- Encloses and cools a potted motor driver on a drone's arm, in the propeller's downwash.
- Datum: arm axis; x along the arm, with the motor at x = 0; z up.
- Driver: x = -182 to -101, 38 mm wide, z = 32 to 44, glued by its top. Its terminals stick out toward the motor. It sheds about 60 W in hover.
- Seat below: flat at z = 31. Four M4 screws come up at x = -158 and -112, y = ±31, and reach z = 41.
- Terminal cover: continues from x = -100. Its 3 mm tongue lies on the housing from x = -112, held by two M3 screws at x = -106, y = ±14, on a face at z = 51.
- Propeller blades pass above at z = 70.
- Rain and dust. 480 a year.

The housing is the driver's heat sink, so it is aluminium, milled from one block of 6061 and anodised.

A pocket 40 mm wide, open below and toward the motor, takes the driver with 1 mm to spare at its sides. Its roof at z = 44 is the glue face, and the walls are 3 mm. The top is at z = 57, 13 mm under the blades.

Seven cross grooves, 4 mm wide and 9 mm deep, leave 2.5 mm fins over a 4 mm roof. Their sides add 58 cm² to a plain top of 40 cm². The driver's temperature in a hot hover is still to be tested.

Round-ended ears at the four screws are 10 mm thick and threaded M4 right through, so no nuts are needed. At the motor end the top steps down to z = 51 for the cover's tongue, with two M3 threads.

The part in build123d (millimetres):

```python
"""ESC housing. Open toward the motor, where the driver's terminals stand out."""

from build123d import *

ESC_X, ESC_SEAM, ESC_HALF, ESC_Z, ESC_ROOF, ESC_WALL = (-186, -68), -100, 23, (31, 57), 44, 3  # the housing ends at the seam, and the terminals' cover goes on from there
ESC_SCREWS, ESC_EAR = [(x, y) for x in (-158, -112) for y in (-31, 31)], (5, 41)
ESC_STEP = (-112, 51)
ESC_STEP_SCREWS = [(-106, -14), (-106, 14)]
ESC_GROOVES = [*[(-183 + 6.5 * k, -179 + 6.5 * k, 48) for k in range(7)], (-137.5, ESC_STEP[0], 54), (ESC_STEP[0], ESC_SEAM, ESC_STEP[1])]
LOW = (Align.CENTER, Align.CENTER, Align.MIN)
CUT = Mode.SUBTRACT


def block(x, y, z, mode=Mode.ADD):
    """A box between the limits x, y and z."""
    with Locations((sum(x) / 2, sum(y) / 2, sum(z) / 2)):
        Box(abs(x[1] - x[0]), abs(y[1] - y[0]), abs(z[1] - z[0]), mode=mode)


def rod(d, z0, z1, mode=Mode.ADD):
    with Locations((0, 0, min(z0, z1))):
        Cylinder(d / 2, abs(z1 - z0), align=LOW, mode=mode)


def outline(points, plane=Plane.XY):
    """A polygon; a third number rounds that corner."""
    with BuildSketch() as sketch:
        Polygon(*[p[:2] for p in points], align=None)
        for p in points:
            if len(p) > 2:
                fillet(sketch.vertices().sort_by_distance((p[0], p[1], 0))[0], p[2])
    return plane * sketch.sketch


def prism(points, plane, start, end, mode=Mode.ADD):
    extrude(outline(points, plane.offset(start)), end - start, dir=plane.z_dir, mode=mode)


def esc_outline():
    """The housing's plan, with an ear at each screw."""
    with BuildSketch() as sketch:
        add(outline([(ESC_X[0], -ESC_HALF, 2), (ESC_SEAM, -ESC_HALF), (ESC_SEAM, ESC_HALF), (ESC_X[0], ESC_HALF, 2)]))
        with Locations(*[(x, 0) for x, y in ESC_SCREWS if y > 0]):
            SlotCenterToCenter(2 * ESC_SCREWS[1][1], 2 * ESC_EAR[0], rotation=90)
        fillet([v for v in sketch.vertices() if abs(abs(v.Y) - ESC_HALF) < 0.01 and ESC_X[0] + 5 < v.X < ESC_SEAM - 5], 4.5)
    return sketch.sketch


room = ESC_HALF - ESC_WALL
with BuildPart() as part:
    extrude(Plane.XY.offset(ESC_Z[0]) * esc_outline(), ESC_Z[1] - ESC_Z[0])
    for s in (-1, 1):
        block(ESC_X, (s * ESC_HALF, s * 50), (ESC_EAR[1], ESC_Z[1]), CUT)
    for x0, x1, floor in ESC_GROOVES:
        block((x0, x1), (-ESC_HALF, ESC_HALF), (floor, ESC_Z[1]), CUT)
    prism([(ESC_X[0] + ESC_WALL, -room, 4.5), (ESC_SEAM, -room), (ESC_SEAM, room), (ESC_X[0] + ESC_WALL, room, 4.5)], Plane.XY, ESC_Z[0], ESC_ROOF, CUT)
    with Locations(*ESC_SCREWS):
        rod(4, ESC_Z[0], ESC_EAR[1], CUT)
    with Locations(*ESC_STEP_SCREWS):
        rod(3, ESC_ROOF, ESC_STEP[1], CUT)

result = part.part
```
